Inside a pool robot's sealed housing, one part holds two drive motors and the main board above the battery. All positions are in mm from the centre of the battery's top face; x runs along the motor shafts.

- Housing: four screw bosses, 7.4 across, at x ±106, y ±27, their tops at height 0. Inside, the housing is 234 x 75 at that height.
- The battery, 190 x 70, lies on foam pads and is to be held down. Its leads come up 22 to one side of the x axis, at about x 14, and it may be fitted either way round.
- Motors: 28 across and 65 long, shafts outward on one line at height 17.8, front faces at x ±100. Each has a 16 pilot and four M3 threads on a 22 circle. The shafts must line up with bearings in the housing, which are bonded in with 0.2 of room a side, so that the epoxy takes up a small offset.
- Board: held at x ±62, y ±25, underside at height 34.8, by 3.5 tapping screws.
- Motor torque peaks at 0.4 N m; the inside may reach 60 °C.
- 30,000 a year.

Alignment decides this part. If motors and bearings are located by separate pieces with loose screw holes, the shafts bind. So one moulding carries both motors, and it finds the housing by two collars that fit over opposite screw bosses with 0.05 mm a side. One collar is round and the other 0.8 mm longer in x, so that shrinkage cannot jam it.

The material is glass-filled PBT, which stays stiff when warm. The base is a plate of 226 x 66 x 2.5 mm that also presses the battery onto its pads. Ribs 8 mm high along both edges stiffen it, and two openings of 48 x 12 mm pass the battery's leads whichever way round it lies.

At each end stands a 3 mm upright with the motor's holes, braced by two gussets. Its inner face has draft, so two narrow upright lands are left square for the motor to seat on.

Four hollow posts carry the board. Slides in the mould form the motor holes.

The model, in CadQuery:

```python
"""Motor chassis. Here z is measured from the pool floor: the battery's top face, the brief's height 0, lies at z = 55.2."""

import math
import cadquery as cq

WALL = 3
THIN_WALL = 2.5
RIB = 1.8
DRAFT = 1
LEAST_DRAFT = 0.6
BOSS_D, PILOT_D, PILOT_DEPTH, CLEAR_D = 7.4, 2.85, 12.5, 4.2
REGISTER_H, REGISTER_WALL, REGISTER_PLAY, REGISTER_SLOT = 3, 2, 0.05, 0.8  # collars that locate a piece on two screw bosses
AXLE_Z = 73
TUB_Z = 15.5
MOTOR_X = 100
MOTOR_D = 28
MOTOR_PCD = 22
MOTOR_PILOT_D = 16
PACK_SIZE = (190, 70, 34)
PAD_T = 4
PAD_SQUEEZE = 1.3
PACK_Z = TUB_Z + WALL + PAD_T - PAD_SQUEEZE
CHASSIS_Z, CHASSIS_SIZE, CHASSIS_SCREW, UPRIGHT_Y = PACK_Z + PACK_SIZE[2], (226, 66), (106, 27), 18
BOARD_Z = 90
BOARD_SCREW = (62, 25)
SIGNS = (1, -1)


def four(x, y):
    return [(sx * x, sy * y) for sx in SIGNS for sy in SIGNS]


def lean(height, draft=DRAFT):
    return abs(height) * math.tan(math.radians(draft))


def pins(points, d, z0, z1, draft=DRAFT):
    """Round bosses or core pins, d across at z0, that narrow toward z1 (widen, if draft is negative)."""
    cone = cq.Solid.makeCone(d / 2, d / 2 - lean(z1 - z0, draft), abs(z1 - z0), cq.Vector(0, 0, z0), cq.Vector(0, 0, z1 - z0))
    return cq.Workplane("XY").pushPoints(points).eachpoint(lambda loc: cone.moved(loc), True)


def register(at, z, slot):
    """A collar under the face at z, which takes the end of a screw boss: round, or lengthened along x by slot."""
    def drafted(d, z0, height, draft):
        plane = cq.Workplane(cq.Plane((*at, z0), (1, 0, 0), (0, 0, math.copysign(1, height))))
        profile = plane.slot2D(d + slot, d) if slot else plane.circle(d / 2)
        return profile.extrude(abs(height), taper=draft)

    bore, mouth = BOSS_D + 2 * REGISTER_PLAY, z - REGISTER_H
    return (
        drafted(bore + 2 * REGISTER_WALL, z, -REGISTER_H, DRAFT)
        .cut(drafted(bore, z, -REGISTER_H - 1, -DRAFT))
        .cut(drafted(bore + 1.1, mouth, 1, 30))
    )


(w, d), top = CHASSIS_SIZE, CHASSIS_Z + THIN_WALL
crown = AXLE_Z + MOTOR_D / 2 + 2
upright = (
    cq.Workplane("YZ", origin=(MOTOR_X, 0, 0))
    .polyline([(UPRIGHT_Y + 0.6, top - 1), (UPRIGHT_Y, crown), (-UPRIGHT_Y, crown), (-UPRIGHT_Y - 0.6, top - 1)])
    .close()
    .extrude(WALL)
    .edges("|X and >Z")
    .fillet(8)
)
land_y = MOTOR_PCD / 2 * math.sin(math.radians(45))
lands = (
    cq.Workplane("XY", origin=(MOTOR_X, 0, top - 1))
    .pushPoints([(0, s * land_y) for s in SIGNS])
    .rect(4, 2.4)
    .extrude(crown + 3 - top)
)
relief = (
    cq.Workplane("XZ")
    .polyline([(MOTOR_X - 1, top), (MOTOR_X + 0.1, top), (MOTOR_X + 0.1 + lean(crown - top, LEAST_DRAFT), crown + 1), (MOTOR_X - 1, crown + 1)])
    .close()
    .extrude(30, both=True)
    .cut(lands)  # two lands seat the motor
)
gussets = (
    cq.Workplane("XY", origin=(MOTOR_X - 9.5, 0, top - 1))
    .pushPoints([(0, s * (UPRIGHT_Y - 1.1)) for s in SIGNS])
    .rect(21, 2.2)
    .extrude(AXLE_Z + 6 - top, taper=LEAST_DRAFT)
    .intersect(
        cq.Workplane("XZ")
        .polyline([(MOTOR_X - 20, top - 1), (MOTOR_X + 2, top - 1), (MOTOR_X + 2, AXLE_Z + 7)])
        .close()
        .extrude(30, both=True)
    )
)
# The holes in the upright at +x, for the motor's pilot and screws.
motor_plane = cq.Workplane("YZ", origin=(MOTOR_X, 0, AXLE_Z))
motor_pilot = motor_plane.circle(MOTOR_PILOT_D / 2 + REGISTER_PLAY).extrude(4)
motor_screws = motor_plane.polarArray(MOTOR_PCD / 2, 45, 360, 4).circle(3.4 / 2).extrude(4)
mount = upright.cut(relief).union(gussets).cut(motor_pilot).cut(motor_screws)

rails = (
    cq.Workplane("XY", origin=(0, 0, top))
    .pushPoints([(0, s * (d / 2 - (RIB + 0.2) / 2)) for s in SIGNS])
    .rect(2 * MOTOR_X, RIB + 0.2)
    .extrude(8, taper=DRAFT)
)
screw_holes = cq.Workplane("XY", origin=(0, 0, CHASSIS_Z - 1)).pushPoints(four(*CHASSIS_SCREW)).circle(CLEAR_D / 2).extrude(THIN_WALL + 2)
lead_holes = (
    cq.Workplane("XY", origin=(0, 0, CHASSIS_Z - 1))
    .pushPoints([(0, s * 22) for s in SIGNS])
    .rect(48, 12)
    .extrude(THIN_WALL + 2)
    .edges("|Z")
    .fillet(4)
)

chassis = (
    cq.Workplane("XY", origin=(0, 0, CHASSIS_Z))
    .rect(w, d)
    .extrude(THIN_WALL)
    .edges("|Z")
    .fillet(5)
    .union(rails)
    .union(mount)
    .union(mount.rotate((0, 0, 0), (0, 0, 1), 180))
    .union(pins(four(*BOARD_SCREW), BOSS_D, BOARD_Z, top - 1, -DRAFT))
)
for at, slot in zip(four(*CHASSIS_SCREW)[::3], (0, REGISTER_SLOT)):
    chassis = chassis.union(register(at, CHASSIS_Z, slot))  # line the motors up with the housing's bearings
chassis = (
    chassis
    .cut(pins(four(*BOARD_SCREW), PILOT_D, BOARD_Z + 0.5, BOARD_Z - PILOT_DEPTH, LEAST_DRAFT))
    .cut(pins(four(*BOARD_SCREW), BOSS_D - 2.8, CHASSIS_Z - 1, BOARD_Z - PILOT_DEPTH - 2))
    .cut(screw_holes)
    .cut(lead_holes)  # for the pack's leads
)

result = chassis
```
